- Lines the centre hole of a rotary table's faceplate. Every fixture is centred in it by a spigot.
- Depths run rearward from the plate's front face.
- Bore for the fixture's spigot: 152.4 H7, true to the table's axis.
- Faceplate: S355 steel, bored 172 H7. The hole opens into a wider recess 67 mm deep; the face of a flange lies 1 mm beyond.
- Nothing may stand proud of the front face.
- Fixture and workpiece, up to 1000 kg, may hang on the spigot until their screws are tight: 1000 × 9.81 = 9.8 kN.
- Chips and coolant; heavy spigots are steered in from a crane and knock the edge.
- 12 a year.

Soft S355 would be scored by crane-hung spigots, and the plate's centre would be lost with it. So the wear goes into a hard ring that can be replaced. It is turned from 16MnCr5 tube and case-hardened to 60 HRC, 1 mm deep. The core stays tough under knocks.

The outside is ground to 172.08 mm, nominally 0.08 mm larger than its hole, so the press fit alone holds it. Pressing closes the bore a little. The bore is therefore honed to 152.4 H7 in the plate, and the 1 mm case is deep enough to lose that much.

At 67 mm long it is flush with the front face and ends level with the recess, 1 mm clear of the flange.

A 4 mm chamfer at the front widens the mouth to 160.4 mm and guides the spigot in. At the rear, the outside tapers to 170 mm over 3 mm, which starts the bush straight in its hole.

The part in FreeCAD (millimetres):

```python
"""Centre bush."""

import FreeCAD as App
import Part
from FreeCAD import Vector

PLATE_T = 76
BUSH_BORE, BUSH_D = 152.4, 172
PILOT_H = 8


def turned(*profile):
    """Revolves (diameter, z) corners about z."""
    points = [Vector(d / 2, 0, z) for d, z in profile]
    face = Part.Face(Part.makePolygon(points + points[:1]))
    return face.revolve(Vector(0, 0, 0), Vector(0, 0, 1), 360)


BUSH_L, BUSH_SEAT = PLATE_T - PILOT_H - 1, BUSH_D + 0.08
BUSH_SECTION = [(BUSH_BORE + 8, 0), (BUSH_SEAT, 0), (BUSH_SEAT, 3 - BUSH_L), (BUSH_D - 2, -BUSH_L), (BUSH_BORE, -BUSH_L), (BUSH_BORE, -4)]

result = turned(*BUSH_SECTION)
Part.show(result)
```
